- Job: a replaceable, non-slip wearing surface on the lid of a tracked firefighting robot, ahead of its water cannon.
- Datum: X forward from the rear of the robot's tracks, Y from its centreline.
- The lid's flat top reaches forward to X 853 and sideways to Y ±155. It supports the plate from below.
- Six M5 threads in the lid, 10 mm deep, at X 510, 657.5 and 805, each at Y ±138.
- The cannon's foot stands on the same surface. It reaches forward to X 500 and is 112 mm wide. The surface should continue a little way along both its sides.
- Cables hang 8 mm above the lid.
- Load: a person of 100 kg stepping on it in wet boots.
- Outdoors, in spray and grit. 100 a year.

The lid carries the weight, so this plate only has to grip, wear and stay flat. I cut it by laser from 4 mm 6061-T6. With its screw heads it stays under the cables.

It spans X 465 to 830 and Y ±150, inside the lid's flat top. A notch 116 mm wide reaches to X 503, which leaves 2 mm at each side of the cannon's foot and 3 mm in front.

For grip, six zigzag grooves are routed into the top, 6 mm wide and 1.5 mm deep. Their legs change direction every 42 mm, so a boot meets edges whichever way it slides. Under them 2.5 mm of metal remains. They stop short of the plate's edges, so they hold some water.

As drawn, the plate doesn't grip well enough for wet boots. The grooves take up only about 11% of the top, and there are none behind X 526, so none beside the cannon's foot. The rest is plain powder coat, which is slippery when wet. Before it is made, the whole top must get a gritted non-slip coat over the powder coat, at most 1 mm thick, with a circle of 12 mm masked round each screw hole. At 5 mm it still lies below the screw heads, which reach 6.75 mm.

Six 5.5 mm holes take the M5 screws. The upper edges are broken by 0.4 mm for hands and for the powder coat.

The part in FreeCAD (millimetres):

```python
"""Deck plate."""

import FreeCAD as App
import Part
from FreeCAD import Vector
import math

CLEAR = {3: 3.4, 4: 4.5, 5: 5.5, 6: 6.6, 8: 9, 10: 11}
BREAK = 0.4
DECK_X0, DECK_X1, DECK_Y, DECK_T = 465, 830, 150, 4
TREAD_X, TREAD_SWING, TREAD_STEP, TREAD_W, TREAD_DEEP = range(545, 800, 50), 16, 42, 6, 1.5
PAN_X = 397


def closed_face(corners):
    """A face from (start, middle, end) corners joined by lines; a sharp corner has no middle."""
    edges = []
    for (start, middle, end), following in zip(corners, corners[1:] + corners[:1]):
        if middle is not None:
            edges.append(Part.Arc(start, middle, end).toShape())
        edges.append(Part.LineSegment(end, following[0]).toShape())
    return Part.Face(Part.Wire(edges))


def outline(points):
    """A closed face through (x, y) corners; the third number rounds the corner."""
    corners = []
    for before, here, after in zip(points[-1:] + points[:-1], points, points[1:] + points[:1]):
        p, size = Vector(here[0], here[1], 0), here[2]
        a = (Vector(before[0], before[1], 0) - p).normalize()
        b = (Vector(after[0], after[1], 0) - p).normalize()
        angle = a.getAngle(b) / 2
        back = size / math.tan(angle)
        middle = p + (a + b).normalize() * (size / math.sin(angle) - size)
        corners.append((p + a * back, middle, p + b * back))
    return closed_face(corners)


def groove(line, width, z):
    """A round-ended zigzag band along the line, at height z."""
    r = width / 2
    up = Vector(0, 0, 1)
    # up the line and back again, always along the right-hand side
    path = [Vector(x, y, z) for x, y in line + line[-2:0:-1]]
    corners = []
    for before, here, after in zip(path[-1:] + path[:-1], path, path[1:] + path[:1]):
        a, b = (here - before).normalize(), (after - here).normalize()
        side_a, side_b = a.cross(up), b.cross(up)
        if a.cross(b).z < -1e-6:  # inside of a bend
            p = here + (side_a + side_b) * (r / (1 + side_a.dot(side_b)))
            corners.append((p, None, p))
        else:  # outside of a bend, or an end
            corners.append((here + side_a * r, here + (a - b).normalize() * r, here + side_b * r))
    return closed_face(corners)


DECK_SCREWS = [(x, s * (DECK_Y - 12)) for x in (DECK_X0 + 45, (DECK_X0 + DECK_X1) / 2 + 10, DECK_X1 - 25) for s in (-1, 1)]
TREAD_LINES = [[(x + TREAD_SWING * (-1) ** k, k * TREAD_STEP) for k in range(-3, 4)] for x in TREAD_X]
DECK_PLAN = [(DECK_X0, -DECK_Y, 4), (DECK_X1, -DECK_Y, 4), (DECK_X1, DECK_Y, 4), (DECK_X0, DECK_Y, 4), (DECK_X0, 58, 3), (PAN_X + 106, 58, 6), (PAN_X + 106, -58, 6), (DECK_X0, -58, 3)]

deck = outline(DECK_PLAN).extrude(Vector(0, 0, DECK_T))
treads = [groove(line, TREAD_W, DECK_T - TREAD_DEEP).extrude(Vector(0, 0, TREAD_DEEP)) for line in TREAD_LINES]
deck = deck.cut(treads)
deck = deck.makeChamfer(BREAK, [e for e in deck.Edges if e.CenterOfMass.z > DECK_T - 1e-3])
deck = deck.cut([Part.makeCylinder(CLEAR[5] / 2, DECK_T, Vector(x, y, 0)) for x, y in DECK_SCREWS])

result = deck
Part.show(result)
```
